On a sensor glove, a small flat circuit board rides on the back of the index finger, over stretch net. Something soft must fill the space between them and hold the board steady.

Datum: a point on the board's underside; x toward the thumb, y toward the wrist, z into the finger.

- With the net on it, the finger is close to a cylinder of 13 mm radius. Its axis passes through (−2.1, 2.8, 15.9) and (−2.2, −8.1, 14.4).
- The board is 20 × 16 mm. Its middle is at (0, −2), and its long side is turned 15° from x toward y. Keep clear of its 0.8 mm wires at (6.5, 6.3), (7.1, 3.9), (7.8, 1.4) and (8.4, −1.1), and of its 2 mm sewing eyes at (−8.8, 1.4) and (−5.9, −9.4).
- Two rows of stitching run along the finger, 6 mm to each side of the datum. The net may be sewn through there. Between the rows a flat sensor strip slides under the net, and must stay free.
- A snag may pull the board with 10 N.
- Damp skin, constant bending nearby; ten pieces a year.

Between a flat board and a round finger that lies at a slant to it, the gap is a wedge with a hollow. Foam fills it and gives with the finger. The hollow is swept with a ball cutter on a router, in passes along the finger, and the pad is then cut out of 8 mm sheet.

The hollow has the finger's 13 mm radius and follows its axis, so the pad is only about 1.6 mm thick at its thinnest and over 6 mm on the thumb's side. The 8 mm sheet holds all of that.

In plan it is 14 × 11 mm with 4 mm corners. The width covers both stitch rows with 1 mm to spare, so the pad can be sewn down along them. The short length and round corners keep it well clear of the front sewing eye, and 0.35 mm from the wire at (7.1, 3.9). Corners of 3 mm would leave only 0.01 mm there, which is finer than foam can be cut.

The flat face is glued to the board, past whose edge one corner stands by a harmless 0.2 mm. Over the 140 mm² that the 4 mm corners leave, a 10 N pull through the middle puts 0.07 MPa on the glue and the foam. A pull at the board's edge peels, and is to be tested.

The model, in FreeCAD:

```python
"""Finger pad."""

import math
import FreeCAD as App
import Part
from FreeCAD import Vector

KNUCKLE = {"Little": (-36, -68, 7), "Ring": (-21, -77, 0), "Middle": (-1, -81, -3), "Index": (20, -79, 3), "Thumb": (53, -48, 14)}
AIM = {"Little": (-38, 27), "Ring": (-20, 21), "Middle": (-10, 17), "Index": (12, -6), "Thumb": (50, -48)}  # fan and twist of the plane that each bends in
BONES = {"Little": (35, 20, 20), "Ring": (44, 27, 23.5), "Middle": (47, 29, 25.5), "Index": (43, 25, 21), "Thumb": (34, 22)}
BENT = {"Little": (42, 27, 7), "Ring": (44, 20, 8), "Middle": (32, 28, 7), "Index": (32, 1, 4), "Thumb": (15, 34)}  # joint angles as worn
THUMB_ROOT = (19, -16, 8)  # the thumb's saddle joint, which the glove doesn't sense, is drawn fixed
CLOTH, PLAY = 0.5, 0.05
CHANNEL = 0.9  # room under the net for strips and wires
NET = CLOTH + PLAY  # the fingers' net lies this far off the skin; the back's net laps over it, and the wrist's over that
SLEEVE = {
    "Little": ((0, 7.8, 9.5), (18, 8.0, 8.8), (35, 7.9, 7.9), (55, 7.3, 7.1)),
    "Ring": ((0, 8.6, 10.5), (22, 8.6, 9.4), (44, 8.5, 8.6), (71, 8.7, 8.0)),
    "Middle": ((0, 8.8, 11.0), (24, 9.2, 9.8), (47, 9.2, 9.0), (76, 8.6, 8.2)),
    "Index": ((0, 9.2, 10.5), (22, 10.4, 9.8), (43, 9.6, 8.9), (68, 8.3, 8.0)),
    "Thumb": ((-46, 11, 11), (-26, 19, 17.5), (-6, 17.5, 16), (14, 13.5, 12), (34, 12.4, 10.2)),
}
FULL, KNEE = 2.25, 9  # how square a sleeve's section is; it rounds each joint over this length to each side
FINGER_SEAT = App.Placement(
    Vector(-0.5, -31.5, -13.6),
    App.Rotation(Vector(0, 1, 0), 190) * App.Rotation(Vector(1, 0, 0), 10),
)  # on the index's first bone
PAD_AT, PAD_W, PAD_L, PAD_R, PAD_STOCK, PAD_HOLLOW = 2, 14, 11, 4, 8, 13  # a foam wedge under the finger board, sewn down along both rows of zigzag; its corners clear the board's wires


def sin(degrees):
    return math.sin(math.radians(degrees))


def cos(degrees):
    return math.cos(math.radians(degrees))


def seen(frame, point):
    """A point of the frame, in the coordinates that the frame stands in."""
    return frame.multVec(Vector(point))


def way(frame, direction):
    return frame.Rotation.multVec(Vector(direction))


def through(values, t):
    """The smooth curve through the values; t counts them."""
    k = min(max(int(t), 0), len(values) - 2)
    b, c, t = values[k], values[k + 1], t - k
    a = values[k - 1] if k else b * 2 - c
    d = values[k + 2] if k + 2 < len(values) else c * 2 - b
    return b + ((c - a) + ((a * 2 - b * 5 + c * 4 - d) + (d - a + (b - c) * 3) * t) * t) * (t / 2)


def oval(angle, a, b, full):
    """Radius of a full oval, a to the side and b to the back."""
    return (abs(sin(angle) / a) ** full + abs(cos(angle) / b) ** full) ** (-1 / full)


def lift(angle):
    """The net stands off the back and closes on the sides."""
    t = min(max(cos(angle) / 0.65, 0), 1)
    return CHANNEL * t * t * (3 - 2 * t)


def joints(digit):
    """A frame at each joint and at the tip: x is the joint's axis, -y the next bone, -z its back."""
    fan, twist = AIM[digit]
    turn = App.Rotation(Vector(0, 0, 1), fan) * App.Rotation(Vector(0, 1, 0), twist)
    frame, out = App.Placement(Vector(KNUCKLE[digit]), turn), []
    for length, angle in zip(BONES[digit], BENT[digit]):
        out.append(frame * App.Placement(Vector(0, 0, 0), App.Rotation(Vector(1, 0, 0), -angle)))
        frame = out[-1] * App.Placement(Vector(0, -length, 0), App.Rotation())
    return [*out, frame]


def station(digit, s):
    """Middle, direction, side and back of a sleeve, and its half width and depth, at s from the knuckle."""
    runs = [way(frame, (0, -1, 0)) for frame in joints(digit)[:-1]]
    corners = [sum(BONES[digit][:k]) for k in range(1, len(runs))]
    knee = KNEE
    if digit == "Thumb":
        runs, corners, knee = [(Vector(KNUCKLE[digit]) - Vector(THUMB_ROOT)).normalize(), *runs], [0, *corners], 1.5 * KNEE
    middle, along = Vector(KNUCKLE[digit]) + runs[0] * s, runs[0]
    for corner, before, after in zip(corners, runs, runs[1:]):
        t = min(max((s - corner + knee) / (2 * knee), 0), 1)
        middle = middle + (after - before) * (t * t * knee + max(s - corner - knee, 0))
        along = along + (after - before) * t
    along.normalize()
    back = along.cross(way(joints(digit)[0], (-1, 0, 0)))
    back.normalize()
    rows = SLEEVE[digit]
    k = max([0] + [k for k, row in enumerate(rows[:-1]) if row[0] <= s])
    t = k + min(max((s - rows[k][0]) / (rows[k + 1][0] - rows[k][0]), 0), 1)
    return middle, along, along.cross(back), back, through([row[1] for row in rows], t), through([row[2] for row in rows], t)


def on_sleeve(digit, s, angle, gap, net=False):
    """A point gap off the skin; the angle counts from the back toward the thumb's side."""
    middle, _, side, back, a, b = station(digit, s)
    return middle + (side * sin(angle) + back * cos(angle)) * (oval(angle, a, b, FULL) + gap + net * lift(angle))


def level(frame, point):
    return seen(frame.inverse(), point)


PAD = joints("Index")[0] * FINGER_SEAT * App.Placement(Vector(0, PAD_AT, 0), App.Rotation(Vector(0, 1, 0), 180))


def pad_hollow():
    """In the pad's frame: z along the finger, through the middle of the pad's hollow, and x toward the pad."""
    s = -(FINGER_SEAT.Base.y + PAD_AT)
    rear, front = (level(PAD, on_sleeve("Index", s + ahead, 0, NET + CLOTH - PAD_HOLLOW, True)) for ahead in (-PAD_L / 2, PAD_L / 2))
    x_dir = way(PAD.inverse(), station("Index", s)[3])
    return App.Placement((rear + front) * 0.5, App.Rotation(x_dir, Vector(0, 0, 0), front - rear, "ZXY"))


pad = Part.makeBox(PAD_W, PAD_L, PAD_STOCK, Vector(-PAD_W / 2, -PAD_L / 2, 0))
corner_edges = [e for e in pad.Edges if abs(e.CenterOfMass.z - PAD_STOCK / 2) < 0.01]
pad = pad.makeFillet(PAD_R, corner_edges)

hollow = Part.makeCylinder(PAD_HOLLOW, 3 * PAD_L)
hollow.Placement = pad_hollow() * App.Placement(Vector(0, 0, -1.5 * PAD_L), App.Rotation(Vector(0, 0, 1), 180))

result = pad.cut(hollow)
Part.show(result)
```
